Body for a robot's two strongest joints, 600 a year. Datum: the joint axis Z, toward the cap, meets the side port's axis X.

From the mouth at Z −81 enter:
- a gear 142 mm across and its cover plate, seated at Z −27, with twelve M5 screws on 132 mm that reach 12 mm further;
- a 100 mm stator, Z −19 to 17, windings 7 mm longer each end;
- a 37 × 7 mm bearing from Z 25.5.

Port face at X 88: lip 126 × 2.6 mm, 30° flank, 118 mm neck, twelve tooth recesses, clamp room 7 mm.

Cap: 151 mm across, on a rim at Z 53 that rises 19° toward the port. At Z 31.5 stand five M4 posts on radius 62 and five M3 on 44, every 72° from X; two M3 screws on 44 at 248° and 317°; a 6 mm bush on 36 at 180°; motor leads on 44 at 232°.

Wires pass from port to cap. Stops: 690 N m. IP54.

A barrel with a side port and a hollow round the motor suits a cored casting. It is sand-cast in A356, since 600 a year would hardly repay a die, then turned on both axes.

The outside is 151 mm across, to match the cap, and flows into the port. Walls are 4.5 mm, but only 3.5 mm between the gear's seat and the hollow of the port. The seats for gear, stator and bearing are all bored from the mouth, so one set-up keeps them in line. A sleeve with a 4.5 mm wall holds the stator, and the core leaves a way for the wires outside it. The gear's screws go into a ledge 10 mm thick, twice their diameter.

The port carries the next link. Its neck is 9 mm thick, with a small radius at the foot: 690,000 / 78,100 = 9 MPa.

A 6 mm deck closes the sleeve and takes the small screws, the bush and the lead hole. Five ribs, 10 mm wide, rise along the sleeve to carry the M4 posts, so knocks on the cap go into the casting.

The part in build123d (millimetres):

```python
"""Large housing."""

from collections import namedtuple
from dataclasses import dataclass
from functools import cache
from math import cos, radians, sin, sqrt, tan
from build123d import *

@dataclass(frozen=True)
class Module:
    """One size of joint. Its origin is where the axis meets the side port's; +Z points to the cap and +X to the port."""

    name: str
    # outside
    radius: float
    wall: float
    seam: float  # origin to the output's coupling face
    port: float  # origin to the port's coupling face
    gap: float  # width of a seam
    rim: float  # height of the slanted rim on the axis
    slant: float
    crown: float  # height of the cap on the axis
    crown_slant: float
    crown_r: float
    skirt: float  # height of the cap's lip
    cap_r: float  # circle of the cap's screws
    angles: tuple  # of the cap's screws and the standoffs
    pillar: int  # length of the pillars under the cap's screws
    # coupling
    lip: float
    neck: float
    bore: float
    throat: float  # of a cast port
    root: float  # radius at the foot of its neck
    port_wall: float
    lip_t: float
    tooth_h: float
    tooth_w: float
    clamp_r: float
    clamp_seat: float
    clamp_screw: int
    # gear
    gear: int
    gear_d: float
    gear_l: float
    gear_pcd: float
    pitch_d: float
    spline_d: float
    spline_w: float
    spline_pcd: float
    screw: int
    screw_l: int
    thread_l: float  # in the housing
    plate: float
    shield: float
    # motor and shaft
    stator_d: float
    rotor_d: float
    stack: float
    winding: float
    deck_t: float
    shaft: float
    tip_d: float
    tube_d: float
    tube_end: float
    tube_bearing: int
    tube_bearing_d: float
    bearing: int
    bearing_d: float
    bearing_w: float
    seal_d: float
    seal_w: float
    cam_clip_t: float  # DIN 471, in front of the wave generator
    cam_groove: float
    lead_angle: float  # of the hole for the motor's leads
    # brake and electronics
    pin_r: float
    pin_angle: float
    star_arms: int
    post_r: float
    post: int
    board_r: float
    plug_r: float
    bundle: float  # of the wires in the cable tube
    disc_d: float  # disc springs of the brake's slip clutch, nested
    disc_t: float
    disc_force: int
    discs: int
    clip_t: float  # DIN 471
    clip_groove: float
    # ratings: the motor's N m per rms ampere, the drive's rms currents, degrees a second, the gear's repeated and momentary peaks, masses
    kt: float
    amps: float
    peak_amps: float
    speed: int
    gear_peak: int
    gear_limit: int
    gear_g: int
    motor_g: int

    mouth = property(lambda m: m.gap / 2 - m.seam)
    gear0 = property(lambda m: m.mouth + m.plate)
    gear1 = property(lambda m: m.gear0 + m.gear_l)
    spline1 = property(lambda m: m.gear0 + m.spline_w)
    shoulder = property(lambda m: m.gear1 + m.shield)
    ledge = property(lambda m: m.shoulder + 2 * m.screw)
    pilot_l = property(lambda m: m.thread_l + 2 * METRIC[m.screw].pitch)
    stack0 = property(lambda m: m.shoulder + 1 + m.winding)
    stack1 = property(lambda m: m.stack0 + m.stack)
    ceiling = property(lambda m: m.stack1 + m.winding + 1.5)
    deck = property(lambda m: m.ceiling + m.deck_t)
    boss = property(lambda m: m.ceiling + m.bearing_w + 1.5)
    board = property(lambda m: m.deck + BOARD_POST)
    wire_plate = property(lambda m: m.board + BOARD_T + m.post)
    well = property(lambda m: m.deck + m.pillar)
    sleeve_r = property(lambda m: m.stator_d / 2 + m.wall)
    boss_r = property(lambda m: m.bearing_d / 2 + 3)
    hub_r = property(lambda m: m.shaft / 2 + 2.5)
    clutch_r = property(lambda m: m.disc_d / 2 + 0.3)
    washer = property(lambda m: m.deck + STAR_Z - LINING_T - WASHER_T)
    clip_top = property(lambda m: m.washer - m.discs * m.disc_t - DISC_RISE)
    shaft_end = property(lambda m: m.deck + RING_Z + RING_T)
    tube_bore = property(lambda m: m.tube_end - 2 * CABLE_TUBE_WALL)
    rated = property(lambda m: round(m.kt * m.amps * RATIO * EFFICIENCY))
    peak = property(lambda m: round(m.kt * m.peak_amps * RATIO * EFFICIENCY))
    ring_r = property(lambda m: m.shaft / 2 + 6)
    lead_r = property(lambda m: m.stator_d / 2 - 6)
    cam_seat = property(lambda m: m.shaft - 1)
    cam_face = property(lambda m: m.gear0 + 2 + CAM_RECESS)
    cam_back = property(lambda m: m.spline1 - 1 + CAM_RECESS)
    flat = property(lambda m: m.shaft / 2 - 1)
    board_flat = property(lambda m: m.board_r - 6)
    tie_angle = property(lambda m: 14 if 0 in m.angles else 0)
    pin = property(lambda m: polar(m.pin_r, m.pin_angle))
    lead = property(lambda m: polar(m.lead_r, m.lead_angle))


LARGE = Module(
    "Large", radius=75.5, wall=4.5, seam=88, port=88, gap=14, rim=53, slant=19, crown=86, crown_slant=3, crown_r=60, skirt=2.2,
    cap_r=62, angles=(0, 72, 144, 216, 288), pillar=40,
    lip=63, neck=59, bore=55, throat=50, root=0.9, port_wall=8, lip_t=2.6, tooth_h=1.5, tooth_w=8,
    clamp_r=69, clamp_seat=8, clamp_screw=20,
    gear=32, gear_d=142, gear_l=42, gear_pcd=132, pitch_d=81, spline_d=110, spline_w=17, spline_pcd=100,
    screw=5, screw_l=40, thread_l=15, plate=8, shield=4,
    stator_d=100, rotor_d=59, stack=36, winding=7, deck_t=6, shaft=25, tip_d=22,
    tube_d=18, tube_end=15, tube_bearing=6702, tube_bearing_d=21, bearing=6805, bearing_d=37, bearing_w=7, seal_d=32, seal_w=4,
    cam_clip_t=1.2, cam_groove=22.9, lead_angle=232,
    pin_r=36, pin_angle=180, star_arms=6, post_r=44, post=20, board_r=62, plug_r=45, bundle=3.7,
    disc_d=46.5, disc_t=0.7, disc_force=190, discs=2, clip_t=1.5, clip_groove=28.6,
    kt=0.21, amps=21, peak_amps=24, speed=120, gear_peak=433, gear_limit=841, gear_g=3100, motor_g=1500)
MEDIUM = Module(
    "Medium", radius=58, wall=4, seam=63, port=66, gap=11, rim=33, slant=24, crown=63, crown_slant=7, crown_r=46, skirt=2.2,
    cap_r=46, angles=(60, 180, 300), pillar=30,
    lip=48, neck=45, bore=42.5, throat=38, root=0.8, port_wall=6, lip_t=2.1, tooth_h=1.2, tooth_w=6,
    clamp_r=52.7, clamp_seat=5, clamp_screw=12,
    gear=25, gear_d=110, gear_l=34, gear_pcd=102, pitch_d=64, spline_d=85, spline_w=14, spline_pcd=77,
    screw=4, screw_l=30, thread_l=10, plate=7, shield=3,
    stator_d=88, rotor_d=56, stack=17, winding=4.5, deck_t=5, shaft=20, tip_d=18,
    tube_d=14, tube_end=12, tube_bearing=6701, tube_bearing_d=18, bearing=6804, bearing_d=32, bearing_w=7, seal_d=26, seal_w=3,
    cam_clip_t=1.2, cam_groove=18, lead_angle=232,
    pin_r=29, pin_angle=210, star_arms=4, post_r=34, post=10, board_r=49, plug_r=35, bundle=2.7,
    disc_d=39.6, disc_t=0.5, disc_force=110, discs=2, clip_t=1.2, clip_groove=23.9,
    kt=0.14, amps=15, peak_amps=17, speed=180, gear_peak=204, gear_limit=369, gear_g=1440, motor_g=680)
COOLED = (LARGE, MEDIUM)  # their power stages lose 9 and 5 W, a wrist's under 1 W
RATIO, EFFICIENCY = 101, 0.75  # 200 and 202 teeth: flexspline fixed, circular spline out
GEAR_SCREWS = 12
PRESS = 0.02
SEAT_BOND = 0.03
BLEND = 2.5
PILLAR_STUD = 4
SLEEVE_RIB_W, SLEEVE_WEB_W, RIB_THREAD_L = 10, 5, 9.1  # cast ribs under the pillars
FLANK = 30
TEETH = 12
INDEX_EXTRA = 3
TOOTH_ROOM = 0.2
PORT_STEP = 2.5
CABLE_TUBE_WALL = 1
CAM_RECESS = 1.5
BOARD_POST = 15
BOARD_T = 1.6
STAR_Z = 7.5
DISC_RISE = 0.2
LINING_T = 0.5
WASHER_T = 0.8
BUSH_D = 6
RING_Z = 10.5
RING_T = 3
LEAD_HOLE = 7
BRIDGE_SCREWS = (248, 317)
Thread = namedtuple("Thread", "pitch core clear head counterbore key")
METRIC = {2: Thread(0.4, 1.6, 2.4, 3.8, 4, 1.5), 3: Thread(0.5, 2.5, 3.4, 5.5, 5.8, 2.5), 4: Thread(0.7, 3.3, 4.5, 7, 7.4, 3),
          5: Thread(0.8, 4.2, 5.5, 8.5, 9, 4), 6: Thread(1, 5, 6.6, 10, 11, 5), 8: Thread(1.25, 6.8, 9, 13, 14, 6), 10: Thread(1.5, 8.5, 11, 16, 17, 8)}
UP, DOWN = (Align.CENTER, Align.CENTER, Align.MIN), (Align.CENTER, Align.CENTER, Align.MAX)
CUT = Mode.SUBTRACT
Arc = namedtuple("Arc", "r z radius")  # a point of an outline that is reached by an arc


def polar(r, angle):
    return r * cos(radians(angle)), r * sin(radians(angle))


def circle_of(r, count, start=0):
    return [polar(r, start + 360 * k / count) for k in range(count)]


def profile(*corners):
    """A closed outline; a corner with a third number is chamfered by it."""
    points = []
    for before, here, after in zip(corners[-1:] + corners, corners, corners[1:] + corners[:1]):
        if len(here) == 2 or isinstance(here, Arc):
            points.append(here)
            continue
        for other in (before, after):
            end = Vector(*here[:2]) + (Vector(*other[:2]) - Vector(*here[:2])).normalized() * here[2]
            points.append((end.X, end.Y))
    return points


def section(points, plane=Plane.XZ):
    """The sketch inside an outline."""
    with BuildSketch(plane) as sketch:
        with BuildLine():
            for a, b in zip(points, points[1:] + points[:1]):
                RadiusArc(a[:2], b[:2], b.radius) if isinstance(b, Arc) else Line(a[:2], b[:2])
        make_face()
    return sketch.sketch


def turned(points):
    """A piece of revolution from its outline of (radius, height)."""
    with BuildPart() as piece:
        revolve(section(points), Axis.Z)
    return piece.part


def drill(d, depth):
    """Holes down from the current locations."""
    Cylinder(d / 2, depth, align=DOWN, mode=CUT)


def tap(d, depth):
    """Blind threads down from the current locations; the tap drill goes two pitches further."""
    drill(d, depth)
    drill(METRIC[d].core, depth + 2 * METRIC[d].pitch)


def on_top(z, points):
    return Locations(*[(x, y, z) for x, y in points])


def underneath(z, points):
    return Locations(*[Pos(x, y, z) * Rot(180, 0, 0) for x, y in points])


def slanted(z, angle):
    """A plane through the axis at z that rises toward the port."""
    return Plane(Pos(0, 0, z) * Rot(0, -angle, 0))


def coupling(m):
    """From the bore over the face and the lip to the foot of the neck."""
    root = m.lip_t + (m.lip - m.neck) * tan(radians(FLANK))
    return (m.bore, 0, 0.4), (m.lip, 0, 0.3), (m.lip, m.lip_t), (m.neck, root), (m.neck, m.gap / 2)


def tooth_widths(m):
    """Angle and root width of each tooth; the wide one sets the orientation."""
    return [(360 * k / TEETH, m.tooth_w + INDEX_EXTRA * (k == 0)) for k in range(TEETH)]


@cache
def wedges(m, height, play):
    with BuildPart() as crown:
        for angle, width in tooth_widths(m):
            root = (width + play) / 2
            tip = root - abs(height) * tan(radians(FLANK))  # flanks lean 30 degrees from the axis
            plane = Plane(Rot(0, 0, angle) * Plane.YZ.offset(m.bore - 2).location)
            extrude(section([(-root, 0), (root, 0), (tip, height), (-tip, height)], plane), m.lip - m.bore + 3, plane.z_dir)
    return crown.part


def recesses(m):
    """The teeth wedge on their flanks and stay clear of the floors."""
    return wedges(m, m.tooth_h + TOOTH_ROOM, -PRESS)


def half_round(centre, across, bulge):
    """Control points of half a circle or ellipse."""
    centre, across, bulge = Vector(centre), Vector(across), Vector(bulge)
    return [centre - across, centre - across + 2 * bulge, centre + across + 2 * bulge, centre + across]


def blend(rows, fullness=None):
    """The surface from the first half round to the last; a third between them draws it toward itself by its fullness."""
    weights = (1, fullness, 1) if fullness else (1, 1)
    return Face.make_bezier_surface(rows, [[w, w / 3, w / 3, w] for w in weights])


def closed(faces, planes):
    """The solid inside these faces, with flat ends in the planes."""
    within = lambda edge, plane: all(abs(plane.to_local_coords(edge @ t).Z) < 1e-5 for t in (0, 0.5, 1))
    ends = [Face(Wire([e for f in faces for e in f.edges() if within(e, plane)])) for plane in planes]
    return Solid(Shell(faces + ends)).fix()


@cache
def tee(r, low, high, reach):
    """A barrel along Z that flows into a port of its own diameter along X."""
    across = (0, r, 0)
    faces = [blend([half_round((0, 0, z), across, (-r, 0, 0)) for z in (low, high)])]
    for z, side in ((low, -r), (high, r)):
        faces.append(blend([half_round((0, 0, z), across, (r, 0, 0)), half_round((0, 0, 0), across, (r, 0, side)),
                            half_round((reach, 0, 0), across, (0, 0, side))], BLEND))
    return closed(faces, [Plane.XY.offset(low), Plane.XY.offset(high), Plane.YZ.offset(reach), Plane.ZX.offset(r), Plane.ZX.offset(-r)])


def port_place(port):
    return Plane((port, 0, 0), x_dir=(0, 0, 1), z_dir=(-1, 0, 0)).location


def housing_skin(m, port):
    return tee(m.radius, m.mouth - 4, m.radius + 10, port - m.gap / 2)


@cache
def sleeve_ribs(m, stock=0):
    """They rise along the motor's sleeve and carry the cap's pillars; at the back, webs tie them to the wall."""
    web_top = min(m.deck - 2, m.rim - m.radius * tan(radians(m.slant)))
    with BuildPart() as ribs:
        with BuildSketch(Plane.XY.offset(m.ledge - 1)):
            for angle in m.angles:
                SlotCenterPoint(polar(m.lead_r, angle), polar(m.cap_r, angle), SLEEVE_RIB_W)
        extrude(amount=m.deck + stock - m.ledge + 1)
        with BuildSketch(Plane.XY.offset(m.ledge - 1)):
            with Locations(*[Rot(0, 0, angle) * Pos(m.cap_r, 0) for angle in m.angles if 90 < angle < 270]):
                Rectangle(m.radius - m.cap_r - m.wall / 2, SLEEVE_WEB_W, align=(Align.MIN, Align.CENTER))
        extrude(amount=web_top - m.ledge + 1)
    return ribs.part


def housing_room(m, port, stock=0):
    """The cast hollow round the motor sleeve and in the port; stock is left on the deck."""
    back, drum = port - m.gap / 2 - m.port_wall, m.gear_d / 2 + 3.5
    with BuildPart() as room:
        add(tee(m.radius - m.wall, m.mouth - 2, m.radius + 14, back))
        revolve(section(profile((0, m.mouth - 5), (drum, m.mouth - 5), (drum, m.ledge, 1), (m.sleeve_r, m.ledge, 1),
                                (m.sleeve_r, m.deck + stock), (m.boss_r + stock, m.deck + stock), (m.boss_r + stock, m.boss + stock),
                                (0, m.boss + stock))), Axis.Z, mode=CUT)
        add(sleeve_ribs(m, stock), mode=CUT)
        if back - drum < 5:  # a web fills the slit between the gear's drum and the port's wall
            with Locations((back, 0, 3 - m.bore)):
                Box(20, 2 * sqrt(drum ** 2 - (back - 5) ** 2), m.radius, align=DOWN, mode=CUT)
    return room.part


def housing_bore(m):
    """Seats of gear, stator and rear bearing, all from the mouth. The rear bearing is bonded in: it takes the wave generator's thrust both ways."""
    gear, stator, bearing = m.gear_d / 2, m.stator_d / 2, (m.bearing_d + SEAT_BOND) / 2
    return profile((0, m.mouth), (gear + 0.4, m.mouth), (gear, m.mouth + 0.4), (gear, m.shoulder), (stator, m.shoulder, 0.8), (stator, m.stack1),
                   (stator - 1.5, m.stack1), (stator - 1.5, m.ceiling), (bearing, m.ceiling, 0.5), (bearing, m.ceiling + m.bearing_w),
                   (bearing - 2, m.ceiling + m.bearing_w), (bearing - 2, m.boss + 3), (0, m.boss + 3))


def port_profile(m, outer=None):
    """A cast neck is thicker than a turned one, and has a radius at its foot."""
    foot, outer = m.gap / 2, outer or m.lip
    return profile(*coupling(m)[:-1], (m.neck, foot - m.root), Arc(m.neck + m.root, foot, m.root), (outer, foot), (outer, foot + 1),
                   (m.throat, foot + 1), (m.throat, PORT_STEP), (m.bore, PORT_STEP))


def gear_screws(m):
    return circle_of(m.gear_pcd / 2, GEAR_SCREWS, 180 / GEAR_SCREWS)


def posts(m):
    return [polar(m.post_r, a) for a in m.angles]


def cap_screws(m):
    return [polar(m.cap_r, a) for a in m.angles]


def bridge_screws(m):
    return [polar(m.lead_r, a) for a in BRIDGE_SCREWS if m in COOLED]


def port_bore(m, port, stock=0):
    """The cored way through the port's neck, as far as the gear's drum."""
    with BuildPart() as way:
        with Locations(port_place(port + stock)):
            Cylinder(m.throat, m.gap / 2 + m.port_wall + 1 + stock, align=UP)
        with Locations((0, 0, m.ledge - 1)):
            Cylinder(m.gear_d / 2 + 3.5, 2 * m.seam, align=DOWN, mode=CUT)
    return way.part


m = LARGE
port = None

port = port or m.port
with BuildPart() as shell:
    add(housing_skin(m, port))
    add(housing_room(m, port), mode=CUT)
    split(bisect_by=slanted(m.rim, m.slant), keep=Keep.BOTTOM)
    split(bisect_by=Plane.XY.offset(m.mouth))
    with Locations((0, 0, m.deck)):  # the motor's sleeve and its ribs may rise through the slant
        Cylinder(m.sleeve_r, m.deck - m.stack1, align=DOWN)
    add(sleeve_ribs(m))
    add(port_bore(m, port), mode=CUT)
    add(port_place(port) * turned(port_profile(m)))
    add(port_place(port) * recesses(m), mode=CUT)
    revolve(section(housing_bore(m)), Axis.Z, mode=CUT)
    with underneath(m.shoulder, gear_screws(m)):
        tap(m.screw, m.thread_l)
    with underneath(m.shoulder + m.pilot_l, gear_screws(m)):  # the drill's point, where a hole ends in a rib
        Cone(0, METRIC[m.screw].core / 2, 0.3 * METRIC[m.screw].core, align=DOWN, mode=CUT)
    with on_top(m.deck, cap_screws(m)):
        tap(PILLAR_STUD, RIB_THREAD_L)
    for points, d in ((posts(m) + bridge_screws(m), 3), ([m.pin], BUSH_D), ([m.lead], LEAD_HOLE)):
        with on_top(m.deck, points):
            drill(d, m.deck_t)

result = shell.part
```
